This case holds a robot's shoulder gearbox on the side of its body. Datum: the shoulder axis, x forward, z up; y is from the robot's mid-plane.

- Body: flat flank at y 175, x −437 to −50, z −258 to −140.
- Gearbox: spigot Ø202, for an H7 bore, from y 138 to 185; flange Ø238 seated at y 185, twelve M10 screws on Ø220. A Ø202 × 10 shaft seal lies inboard of it.
- Outboard, a housing with the gear train seats at y 210, on eight M10 screws, three M8 screws and two pins. The motor's axis is at x −287, z −40. Grease must stay in.
- A Ø44 cable way at x −240, z −198.
- The arm turns inboard of y 120; outside radius 139 part of it reaches y 173.
- Load: 4,000 N·m peak and 3 kN of arm weight.
- 300 a year.

The gearbox needs a stiff, round seat that also takes threads well. Grey iron gives both, and sand casting suits a piece about 650 × 570 mm at 300 a year.

The case is mostly a slab from y 179 to 210. That leaves 6 mm to the arm and makes the floor of the grease room. Round the axis a tapered boss runs inboard to y 126, so the Ø202 bore is long enough for spigot and seal in one line. The gearbox screws go into the boss's thick root.

A raised pad meets the body at y 175. Six M16 screws hold it, with two pin holes for position. Torque and weight ask about 4.7 kN·m of that joint; 6 × 110 kN × 0.15 at a mean 112 mm gives 11 kN·m by friction alone.

Both sides are milled, so seam, seat and pad are parallel. The reducer bore is finished to H7.

The brief's eleven screws alone would leave the housing's seam without one for 344 mm under the axis, from x −215 to 127, where the grease lies; elsewhere the widest gap is 215 mm. So the case takes two more, an M8 from outboard at x −65, z −160 and an M10 from inboard at x 70, z −156, which leave 150 mm at most there. The housing's designer is asked to match them: a plain Ø9 hole for an M8 × 90 with its head at y 285, and an M10 thread 20 mm deep.

The seal is pressed in from inboard, where a sharp mouth at y 126 would shave its rubber. The bore therefore opens with a lead-in 1.5 mm long at 20°, which ends short of the seal's place from y 128 to 138.

CAD program (build123d, mm):

```python
"""Left gear case. The origin is on the robot's upright turning axis, level with the underside of its foot; the brief's datum, the shoulder axis, is at x 300, z 660."""

from collections import namedtuple
from functools import cache
from math import acos, atan2, cos, degrees, hypot, radians, sin
from build123d import *

SHOULDER_X, SHOULDER_Z = 300, 660  # the shoulder axis, called axis 2 below
AXIS_2 = (SHOULDER_X, SHOULDER_Z)
STOCK = 3
Metric = namedtuple("Metric", "pitch core clear sink head key")
METRIC = {3: Metric(0.5, 2.5, 3.4, 6.2, 5.5, 2.5), 4: Metric(0.7, 3.3, 4.5, 7.6, 7, 3), 5: Metric(0.8, 4.2, 5.5, 9.5, 8.5, 4),
          6: Metric(1, 5, 6.6, 11, 10, 5), 8: Metric(1.25, 6.8, 9, 15, 13, 6), 10: Metric(1.5, 8.5, 11, 18, 16, 8),
          12: Metric(1.75, 10.2, 13.5, 20, 18, 10), 16: Metric(2, 14, 17.5, 26, 24, 14), 20: Metric(2.5, 17.5, 22, 33, 30, 17)}
Dowel = namedtuple("Dowel", "piece d length tight free")  # ISO 2338 and its reamed holes
DOWEL = Dowel("Dowel", 8, 20, 7.98, 8.03)
Screws = namedtuple("Screws", "d length seats kind", defaults=["ISO4762"])
AXES = {"X": Vector(1, 0, 0), "Y": Vector(0, 1, 0), "Z": Vector(0, 0, 1)}


def across(axis, at):
    """The sketch plane across an axis: (y, z) for X, (x, z) for Y, (x, y) for Z."""
    return {"X": Plane.YZ.offset(at), "Y": Plane.XZ.offset(-at), "Z": Plane.XY.offset(at)}[axis]


def toward(side):
    return AXES[side[1]] * (1 if side[0] == "+" else -1)


def seats(side, at, points):
    """Places on a face that looks toward side."""
    return [Plane(across(side[1], at).from_local_coords(tuple(p)), z_dir=toward(side)).location for p in points]


def polar(radius, angle, centre=(0, 0)):
    return centre[0] + radius * cos(radians(angle)), centre[1] + radius * sin(radians(angle))


def bolt_circle(radius, count, first=0, centre=(0, 0)):
    return [polar(radius, first + 360 * k / count, centre) for k in range(count)]


def grid(us, vs):
    return [(u, v) for u in us for v in vs]


def carried(frame, screws):
    return screws._replace(seats=[frame * seat for seat in screws.seats])


def tangent(a, b):
    """The outward normal, in degrees, of the straight from circle a to circle b."""
    return degrees(atan2(b[1] - a[1], b[0] - a[0]) - acos(max(-1, min(1, (a[2] - b[2]) / hypot(b[0] - a[0], b[1] - a[1])))))


def outline(circles, inset=0):
    """The face that a belt encloses on its way anticlockwise round circles (u, v, radius); a negative radius is a hollow."""
    circles = [(u, v, r - inset) for u, v, r in circles]
    edges = []
    for before, here, after in zip(circles[-1:] + circles, circles, circles[1:] + circles[:1]):
        come, go, r = tangent(before, here), tangent(here, after), here[2]
        if r:
            sweep = (go - come) % 360 if r > 0 else -((come - go) % 360)
            edges.append(Edge.make_three_point_arc(*(polar(r, come + sweep * t, here) for t in (0, 0.5, 1))))
        edges.append(Edge.make_line(polar(r, go, here), polar(after[2], go, after)))
    return Face(Wire(edges))


def rounded(*corners):
    """The circles of an anticlockwise polygon with filleted corners (u, v, radius)."""
    circles = []
    for before, here, after in zip(corners[-1:] + corners, corners, corners[1:] + corners[:1]):
        come, go = (Vector(here[:2]) - Vector(before[:2])).normalized(), (Vector(after[:2]) - Vector(here[:2])).normalized()
        turn = come.cross(go).Z
        centre = Vector(here[:2]) + (go - come) * (here[2] / abs(turn))
        circles.append((centre.X, centre.Y, here[2] if turn > 0 else -here[2]))
    return circles


def oblong(u0, u1, v0, v1, r=0):
    return rounded((u0, v0, r), (u1, v0, r), (u1, v1, r), (u0, v1, r))


def disc(d, centre=(0, 0)):
    return Face(Wire.make_circle(d / 2, Plane((*centre[:2], 0))))


def polygon(points):
    return Face(Wire.make_polygon([tuple(p) for p in points]))


def chamfered(profile):
    """The points of a turned section; a corner (radius, z, size) is chamfered."""
    points = []
    for before, here, after in zip(profile[-1:] + profile, profile, profile[1:] + profile[:1]):
        if len(here) == 2:
            points.append(here)
        else:
            points += [polar(here[2], degrees(atan2(p[1] - here[1], p[0] - here[0])), here) for p in (before, after)]
    return points


def section(profile):
    return Plane.XZ * polygon(chamfered(profile))


def ring(bore, outside, z0, z1, edge=0):
    return [(*p, edge) if edge and p[0] else p for p in ((bore / 2, z0), (outside / 2, z0), (outside / 2, z1), (bore / 2, z1))]


def block(sketch, axis, start, end, draft=0, edge=0):
    """A sketch extruded along an axis; it narrows toward its end by the draft, and edge rounds that end."""
    plane = across(axis, start)
    with BuildPart() as body:
        extrude(sketch, abs(end - start), dir=(0, 0, 1), taper=draft)
        if edge:
            fillet(body.edges().group_by(Axis.Z)[-1], edge)
    return plane.location * (body.part if plane.z_dir.dot(AXES[axis]) * (end - start) > 0 else body.part.mirror(Plane.XY))


def turned(profile):
    with BuildPart() as body:
        revolve(section(profile), Axis.Z)
    return body.part


def cut(*solids):
    add(list(solids), mode=Mode.SUBTRACT)


def pad(*sizes, **form):
    add(block(*sizes, **form))


def pocket(*sizes, **form):
    cut(block(*sizes, **form))


def blend(body, solid, radius):
    """Adds a solid to a casting, with a fillet where the two meet."""
    add(solid)
    fillet(body.edges(Select.NEW), radius)


def bore(seat, d, depth, lead=0.5):
    """A seat with a lead-in, down from a place."""
    cut(seat * turned([(0, -depth), (d / 2, -depth), (d / 2, -lead), (d / 2 + lead, 0), (0, 0)]))


def drill(places, d, depth, above=0, pointed=False):
    tool = turned([(0, -depth - 0.3 * d * pointed), *ring(0, d, -depth, above)[1:]])
    cut(*(place * tool for place in places))


def clear(screws, depth, sunk=0):
    """Clearance holes down from the screws' heads, and counterbores up from them."""
    size = METRIC[screws.d]
    head = [(size.sink / 2, 0), (size.sink / 2, sunk)] if sunk else []
    tool = turned([(0, -depth), (size.clear / 2, -depth), (size.clear / 2, 0), *head, (0, sunk)])
    cut(*(seat * tool for seat in screws.seats))


def tap(screws, grip, through=0):
    """Tapped holes that begin grip under the heads: blind, or through a wall of that thickness."""
    size, r = METRIC[screws.d], screws.d / 2
    end = screws.length + 1.5 * size.pitch
    floor = end + 2 * size.pitch
    blind = [(0, -floor - 0.3 * size.core), (size.core / 2, -floor), (size.core / 2, -end), (r, -end), (r, -grip), (0, -grip)]
    tool = turned(ring(0, screws.d, -grip - through, -grip) if through else blind)
    cut(*(seat * tool for seat in screws.seats))


GEARS_Y = 228
MOTOR_DIP = 8
DRIVE_2, DRIVE_3 = (Plane((SHOULDER_X, side * GEARS_Y, SHOULDER_Z), (-cos(radians(MOTOR_DIP)), 0, -sin(radians(MOTOR_DIP))), (0, side, 0)).location for side in (1, -1))
BODY_TOP = 520
BODY_FRONT = 250
BODY_HALF = 175
CABLE_HOLE, CABLE_HOLE_D = (60, 462), 44  # from the body into each drive housing
CASE_R = 190
BOSS_Y = 126
CASE_INSIDE = 179
CASE_SEAT = 192
SEAM_Y = 210
RIM_Y = 270
REDUCER_SEAT = 185
REDUCER_SPIGOT = 202
REDUCER_FLANGE = 238
CASE_LOW = 405
BULB_Z = 610
BULB_R = 150
CASE_TOP = [(*AXIS_2, CASE_R), (150, SHOULDER_Z + CASE_R - 110, 110), (0, BULB_Z, BULB_R + 8), (-86, CASE_LOW + 72, 72)]
CASE_PLAN = CASE_TOP + [(BODY_FRONT - 6, CASE_LOW - 10, -10), (BODY_FRONT + 16, 292, 12)]
CASE_PAD = oblong(-125, BODY_FRONT - 4, CASE_LOW + 14, BODY_TOP - 2, 24)
SEAM_BOLTS = [polar(171, a, AXIS_2) for a in (-42, -12, 18, 50, 82)] + [(140, 829), (-55, 738), (-139, 600), (370, 504)]
WELL_BOLTS = [(-85, 520), (0, 514), (85, 508), (235, 500)]  # the last screw is 15 longer, and its head lies 15 further out; its thread here is the same
REDUCER_BORE = REDUCER_SPIGOT + 0.02  # H7
SEAL_MOUTH, SEAL_LEAD_ANGLE = REDUCER_BORE + 1.1, 20  # a lead-in 1.5 long for the shaft seal
REDUCER_SCREWS = Screws(10, 40, seats("+Z", REDUCER_SEAT + 22 - GEARS_Y, bolt_circle(110, 12, 15)))


def flank(side, y, points, out=1):
    """Places on the left (1) or right (-1) side that look outward (1) or inward (-1)."""
    return seats("+Y" if side * out > 0 else "-Y", side * y, points)


def case_screws(side):
    return Screws(16, 45, flank(side, CASE_SEAT, grid((-85, 125, 195), (438, 484))))


def case_dowels(side):
    return flank(side, BODY_HALF, [(-45, 462), (228, 462)])


def seam_screws(side):
    return Screws(10, 40, flank(side, SEAM_Y - 22, SEAM_BOLTS, -1))


def seam_dowels(side):
    return flank(side, SEAM_Y, [polar(171, 34, AXIS_2), (-115, 690)])


def well_screws(side):
    return Screws(8, 75, flank(side, RIM_Y, WELL_BOLTS))


@cache
def gear_case_outside():
    with BuildPart() as case:
        pad(outline(CASE_PLAN), "Y", SEAM_Y + STOCK, CASE_INSIDE, 2, edge=5)
        blend(case, block(disc(256, AXIS_2), "Y", CASE_INSIDE + 1, BOSS_Y - STOCK, 13, edge=5), 10)
        pad(outline(CASE_PAD), "Y", CASE_INSIDE + 6, BODY_HALF - STOCK, 5)
    return case.part


def gear_case_room():
    with BuildPart() as room:
        pad(disc(REDUCER_SPIGOT - 2 * STOCK, AXIS_2), "Y", SEAM_Y, BOSS_Y - STOCK)
        pad(disc(REDUCER_FLANGE - 2, AXIS_2), "Y", SEAM_Y + STOCK, REDUCER_SEAT + STOCK, 2)
    return room.part


@cache
def make_left_gear_case():
    with BuildPart() as case:
        add(gear_case_outside())
        cut(gear_case_room())
        split(bisect_by=across("Y", SEAM_Y))
        split(bisect_by=across("Y", BOSS_Y), keep=Keep.BOTTOM)
        pocket(outline(CASE_PAD, -1), "Y", BODY_HALF - STOCK, BODY_HALF)
        pocket(disc(REDUCER_FLANGE + 4, AXIS_2), "Y", REDUCER_SEAT, SEAM_Y)
        bore(flank(1, REDUCER_SEAT, [AXIS_2])[0], REDUCER_BORE, REDUCER_SEAT - BOSS_Y)
        pocket(disc(SEAL_MOUTH, AXIS_2), "Y", BOSS_Y, BOSS_Y + 5, SEAL_LEAD_ANGLE)  # the cone runs out into the open bore
        tap(carried(DRIVE_2, REDUCER_SCREWS), 22)
        clear(case_screws(1), CASE_SEAT - BODY_HALF, sunk=20)
        drill(case_dowels(1), DOWEL.free, 0, above=SEAM_Y - BODY_HALF)
        drill([dowel * Pos(0, 0, SEAM_Y - BODY_HALF) for dowel in case_dowels(1)], 14, 12, pointed=True)
        clear(seam_screws(1), 22, sunk=12)
        drill(seam_dowels(1), DOWEL.tight, SEAM_Y - CASE_INSIDE)
        tap(well_screws(1), RIM_Y - SEAM_Y)
        drill(flank(1, SEAM_Y, [CABLE_HOLE]), CABLE_HOLE_D, 40)
    return case.part


result = make_left_gear_case()
```
